Behind each track of a slope mower, mud and small stones fly off the lugs, and a flap under the fender's tail has to catch them. Take the middle of three M6 screws as datum; the others are 100 mm to each side. The tail leans back 17° from vertical, is 270 mm wide inside, and ends 28 mm below the screws. A steel strip 20 mm high clamps the flap along the screw row. The lugs sweep a 137 mm radius about an axis 85 mm ahead of the datum and 284 mm below it. The flap gets dragged over stumps and backed into banks, out in sun and frost. 400 a year are needed.

Anything stiff here would be bent the first time the machine backs into a bank, so the flap is 4 mm black low-density polyethylene, which bends against a bank, springs back, and stands sun and frost. It is cut flat from sheet, with 8 mm corners.

The width is 256 mm, leaving 7 mm at each side of the tail. It is 250 mm long, with the holes 18 mm from the top edge. The clamping strip's 10 mm half height therefore lies fully on the sheet, and 204 mm hangs free below the tail.

That length brings the lower edge down beside the turning track, where the mud leaves. In line with the tail it would clear the lugs by about 24 mm, but rubber wouldn't stay there: 4 mm EPDM of about 5 N/mm² sags toward the vertical under its own weight, which swings the lower edge some 45 mm forward and about 20 mm into the lugs' sweep, where they would catch and tear it. The polyethylene, at about 200 N/mm², sags 3 mm when new and 9 mm once creep has left a third of that stiffness, so about 15 mm stays clear. Three 6.6 mm holes take the screws, and the strip spreads their grip so the sheet doesn't tear at the holes.

The part in build123d (millimetres):

```python
"""Mud flap of black low-density polyethylene sheet, drawn flat: the middle screw is at the origin, y runs down to the lower edge, and z = 0 is the face against the tail."""

from functools import cache
from build123d import *

clear = {3: 3.4, 4: 4.5, 5: 5.5, 6: 6.6, 8: 9, 10: 11, 12: 13.5, 16: 17}  # clearance holes
flap_t = 4
flap_l = 250
flap_w = 256
flap_bolt_xs = (-100, 0, 100)
flap_head = 18
BASE = (Align.CENTER, Align.CENTER, Align.MIN)


def rod(d, z0, z1, at=((0, 0),), mode=Mode.ADD):
    """Round bosses along z."""
    with Locations(*[(x, y, min(z0, z1)) for x, y in at]):
        Cylinder(d / 2, abs(z1 - z0), align=BASE, mode=mode)


def bore(d, z0, z1, at=((0, 0),)):
    rod(d, z0, z1, at, Mode.SUBTRACT)


def block(xs, ys, zs, r=0, mode=Mode.ADD):
    """A block between those limits, its upright edges rounded to r."""
    with BuildSketch(Plane((sum(xs) / 2, sum(ys) / 2, min(zs)))) as plan:
        w, h = abs(xs[1] - xs[0]), abs(ys[1] - ys[0])
        RectangleRounded(w, h, r) if r else Rectangle(w, h)
    extrude(plan.sketch, abs(zs[1] - zs[0]), mode=mode)


@cache
def make_mud_flap():
    with BuildPart() as flap:
        block((-flap_w / 2, flap_w / 2), (-flap_head, flap_l - flap_head), (-flap_t, 0), 8)
        bore(clear[6], -flap_t, 0, [(x, 0) for x in flap_bolt_xs])
    return flap.part


result = make_mud_flap()
```
